Design the spindle that presses a table clamp against the underside of a lab bench. It runs in a fixed M8 nut whose thread lies 51.5 to 59.5 mm below the bench top; benches are 18 to 35 mm thick. On its upper end sits a pad, 5 mm thick, that must stay still while the spindle turns: it has a 5.2 mm bore through a 2.3 mm floor, then an 8 mm recess for a 7 mm washer and an M3 button screw. A 4 mm bar slides through the lower end and turns it by hand with 2.3 N m, for 1,800 N at the pad. Fingers need 30 mm between nut and bar on the thinnest bench. Quantity is 600 a year.

This is a turned part in 11SMnPb30, nickel plated: 8 mm bar with an M8 thread and 78 mm below the shoulder that carries the pad.

A 5 mm spigot, 2.5 mm long, passes through the pad's 2.3 mm floor. The washer bears on the spigot's end, so the pad keeps 0.2 mm of play and can stand still. The spigot is tapped M3, 7 mm deep. With its 0.8 mm chamfer, the shoulder bears between 5.2 and 6.4 mm diameter, about 11 mm². At 1,800 N that is 165 MPa, well below the drawn bar's yield.

The 4.2 mm cross hole lies 73 mm below the shoulder. On an 18 mm bench the bar's axis then lies 96 mm below the top, which leaves 34 mm between nut and bar. Past the hole, 2.9 mm of metal remains to the end.

The part in CadQuery (millimetres):

```python
"""Clamp screw. z = 0 is the shoulder that carries the pad."""

import cadquery as cq

PITCH = {2: 0.4, 2.5: 0.45, 3: 0.5, 4: 0.7, 5: 0.8, 8: 1.25}
LEAD_IN = 0.3
SPINDLE_D = 8
SPINDLE_L = 78
SPINDLE_CHAMFER = 0.8
SPIGOT_D, SPIGOT_L, SPIGOT_THREAD, SPIGOT_DRILL = 5, 2.5, 7, 9
BAR_HOLE = 4.2
BAR_DROP = 73

screw = (
    cq.Workplane("XY")
    .circle(SPINDLE_D / 2)
    .extrude(-SPINDLE_L)
    .edges("%CIRCLE")
    .chamfer(SPINDLE_CHAMFER)
    .faces(">Z")
    .workplane(origin=(0, 0, 0))
    .circle(SPIGOT_D / 2)
    .extrude(SPIGOT_L)
    .faces(">Z")
    .edges()
    .chamfer(LEAD_IN)
    .faces(">Z")
    .workplane(origin=(0, 0, 0))
    .cboreHole(3 - PITCH[3], 3, SPIGOT_THREAD, SPIGOT_DRILL)
)

bar_hole = (
    cq.Workplane("YZ", origin=(0, 0, -BAR_DROP))
    .circle(BAR_HOLE / 2)
    .extrude(SPINDLE_D, both=True)
)

result = screw.cut(bar_hole)
```
